A robot's knee servo has to be fixed sideways onto the end of its shin. The shin's end face, which is the datum, offers four M2 nuts on a 16 mm circle round an 8 mm hole, seated 1.8 mm below the face. The servo's two flanges are 32 mm apart over their outer faces. Each has a row of M2 nuts, seated 1.7 mm below its outer face, 9.5 mm above the datum, at -8, 0 and 8 mm from the centre, and the flange edges come down to 7 mm. The servo stalls at 1.5 N m about an axis square to the flanges. Screws are M2 by 6 with heads 1.6 mm high, and the yearly need is 6,000.

The servo offers two parallel faces and the shin one face square to them, so the bracket is a channel: a base and two ears. It is moulded in PC, and two slides form the ears with their holes.

Base and ears are 2.2 mm thick. An M2 by 6 screw then reaches 3.8 mm past them, enough to fill the nut on either side. Each ear has three holes. Screws go in the outer two, 16 mm apart, so at stall each carries 1,500 / 2 / 16 = 47 N, or about 11 MPa on the hole's wall.

The base screws go in first, since the servo then covers them. Their heads end 3.8 mm above the datum, 3.2 mm short of the flanges. The ears' inner faces are drafted to meet the flanges just under the holes.

CAD program (CadQuery, mm):

```python
"""Knee bracket."""

import math
import cadquery as cq

WALL = 2.2
DRAFT = 0.6
SLOPE = math.tan(math.radians(DRAFT))
GRID = 8  # hole pitch of the ears, and the radius of the base's screw circle
M2_HOLE = 2.3
CROSS = [(GRID, 0), (0, GRID), (-GRID, 0), (0, -GRID)]
SERVO_HALF = 16
ROW_X = 13.5
BASE_T = 3
PIVOT_D = 8
NARROW = 25
KNEE_REACH = 23


def both_halves(half):
    return [*half, *[(-u, v) for u, v in reversed(half)]]


def ear_inside(ear_z, z):
    """Half the channel's width at height z: the drafted ears meet the flanges just under their holes."""
    return SERVO_HALF + (z - ear_z + 2.5) * SLOPE


def bracket_blank(ears, ear_z, ear_r, bevel):
    out, top = SERVO_HALF + WALL, ear_z + ear_r
    spots = [(y, ear_z) for y in ears]
    side = both_halves([(NARROW / 2, 0), (NARROW / 2 - ear_z * SLOPE, ear_z - 1.5), (GRID + ear_r - 0.5, ear_z + 0.5)])
    profile = cq.Sketch().polygon([*side, side[0]]).push(spots).circle(ear_r).reset().clean()
    outside = both_halves([(out - bevel, 0), (out, bevel), (out, top + 1)])
    gusset = max(bevel - 1.5, 0.2)
    root = ear_inside(ear_z, WALL + gusset)
    channel = both_halves([(root - gusset, WALL), (root, WALL + gusset), (ear_inside(ear_z, top + 1), top + 1)])
    return (
        cq.Workplane("YZ")
        .placeSketch(profile)
        .extrude(out, both=True)
        .intersect(cq.Workplane("XZ").polyline(outside).close().extrude(NARROW, both=True))
        .cut(cq.Workplane("XZ").polyline(channel).close().extrude(NARROW, both=True))
        .cut(cq.Workplane("YZ").workplane(offset=-out).pushPoints(spots).circle(M2_HOLE / 2).extrude(2 * out))
    )


base_holes = (
    cq.Workplane("XY")
    .circle(PIVOT_D / 2)
    .pushPoints(CROSS)
    .circle(M2_HOLE / 2)
    .extrude(BASE_T)
)

result = bracket_blank((-GRID, 0, GRID), KNEE_REACH - ROW_X, 3, WALL).cut(base_holes)
```
